This shaft ties a balancer's rod to a robot's arm. It sits still in two ears of the arm while the rod's eye rocks on it, under a pull of up to 47 kN.

Depths from the outer ear's milled face, which is 94 mm across:
- outer ear, 60 mm bore: 0 to 52 mm
- lip seal for a 60 mm shaft: 56 to 64 mm
- spherical roller bearing, 50 mm bore: 68.5 to 91.5 mm, then a loose spacer
- inner ear, 46 mm bore: 108 to 131 mm

An M6 thread in the face lies 38 mm from the axis. The shaft goes in from the outer side only and must come out again; our puller has an M20 screw. The balancer's springs pull with 11 kN or more in every pose, so two jacking screws in its end plate hold the rod while the shaft goes in or out. The bearing has to be greased from outside, between it and the seal. 1,000 a year.

Everything enters from one side, so the shaft steps down: 60.04, 50.01 and 46.04 mm. Each step is tight only in its own seat and passes the others freely, which keeps the pressing short. The step from 60 to 50 mm lies at 68.5 mm and backs the bearing. Its inner corner has a radius of 0.8 mm, since no grinding wheel leaves a sharp one, and the bearing's 1.1 mm chamfer clears it.

Between the middles of the ears the span is 93.5 mm, with the load 54 and 39.5 mm from its ends. That bends the 50 mm part by 47 kN x 54 x 39.5 / 93.5 = 1.07 kN m, or 87 MPa, easy for 42CrMo4.

A head of 90 x 6 mm stops on the ear, and one M6 screw through it keeps the shaft from turning or creeping out. An M20 thread in the middle takes the puller, once the jacking screws hold the rod. Beside it, an M8 x 1 nipple thread leads to a long hole and a 3 mm cross hole at 65.5 mm, between bearing and seal.

The shaft is turned from bar, and its three fits are ground.

The model, in FreeCAD:

```python
"""Eye shaft. The outer ear's milled face is z = 0, and depths run toward -z."""

import FreeCAD as App
import Part
from FreeCAD import Vector

X, Z = Vector(1, 0, 0), Vector(0, 0, 1)
PITCH = {3: 0.5, 4: 0.7, 5: 0.8, 6: 1, 8: 1.25, 10: 1.5, 12: 1.75, 16: 2, 20: 2.5}
CLEAR = {3: 3.4, 4: 4.5, 5: 5.5, 6: 6.6, 8: 9, 10: 11, 12: 13.5, 16: 17.5}


def steps(*runs, start=0, lead=1):
    """The section of a stepped shaft from its (diameter, length) runs, with a lead-in on each edge."""
    points, z = [], start
    for k, (d, length) in enumerate(runs):
        drops = [(d - runs[n][0]) / 4 if 0 <= n < len(runs) else lead for n in (k - 1, k + 1)]
        first, last = [min(lead, drop) if drop > 0.2 else 0 for drop in drops]
        points += [(d / 2 - first, z), (d / 2, z + first)] if first else [(d / 2, z)]
        z += length
        points += [(d / 2, z - last), (d / 2 - last, z)] if last else [(d / 2, z)]
    return points


def spun(section):
    """A section (radius, z) turned about the z axis."""
    points = [Vector(r, 0, z) for r, z in section]
    return Part.Face(Part.makePolygon(points + points[:1])).revolve(Vector(0, 0, 0), Z, 360)


def facing(at, up):
    """The place at a point whose z looks along up."""
    return App.Placement(Vector(*at), App.Rotation(Z, up))


def tapped(at, up, d, deep, pitch=0):
    """What a tapped hole takes away."""
    r = d / 2
    pitch = pitch or PITCH[d]
    core, end = r - pitch / 2, -deep - 2 * pitch
    hole = spun([(0, 0.5), (r, 0.5), (r, -deep), (core, -deep), (core, end), (0, end - 0.6 * core)])
    return hole.transformed(facing(at, up).toMatrix())


def drilled(at, up, d, deep):
    """What a drilled hole takes away."""
    r = d / 2
    hole = spun([(0, 0.5), (r, 0.5), (r, -deep), (0, -deep - 0.6 * r)])
    return hole.transformed(facing(at, up).toMatrix())


PRESS = 0.04
SNUG = 0.01
NIPPLE = 8
PIVOT_BEARING = (50, 90, 23)
EYE_SEAL = (60, 75, 8)
TRUNNION = Vector(395, 190, 603)
EAR_OUT = 270
EYE_TIP, EYE_LOCK, EYE_NIPPLE = 46, 38, 19  # the eye shaft's small end; its screw and its grease nipple, from its axis
EYE_SHOULDER = EAR_OUT - TRUNNION.y - PIVOT_BEARING[2] / 2  # each step of the shaft is tight only in its own seat
SEAT_RADIUS = 0.8  # left by the grinding wheel at the bearing's shoulder, under the bearing's chamfer of 1.1
EYE_SHAFT = steps((EYE_TIP + PRESS, 23), (PIVOT_BEARING[0] + SNUG, 107 - EYE_SHOULDER), (EYE_SEAL[0] + PRESS, EYE_SHOULDER), (90, 6), start=-130)
EYE_SHAFT_CUTS = [
    tapped((0, 0, 6), Z, 20, 30),  # M20 for the puller
    drilled((0, -EYE_LOCK, 6), Z, CLEAR[6], 7),
    tapped((EYE_NIPPLE, 0, 6), Z, NIPPLE, 9, 1),
    drilled((EYE_NIPPLE, 0, 6), Z, 6.5, EYE_SHOULDER + 4),
    drilled((EYE_SEAL[0] / 2, 0, 3 - EYE_SHOULDER), X, 3, 11),
]

part = spun([(0, EYE_SHAFT[0][1])] + EYE_SHAFT + [(0, EYE_SHAFT[-1][1])])
shoulder = [e for e in part.Edges if isinstance(e.Curve, Part.Circle) and abs(e.Curve.Center.z + EYE_SHOULDER) < 0.1]
part = part.makeFillet(SEAT_RADIUS, [min(shoulder, key=lambda e: e.Curve.Radius)])  # its inner corner

for hole in EYE_SHAFT_CUTS:
    part = part.cut(hole)

result = part.removeSplitter()
Part.show(result)
```
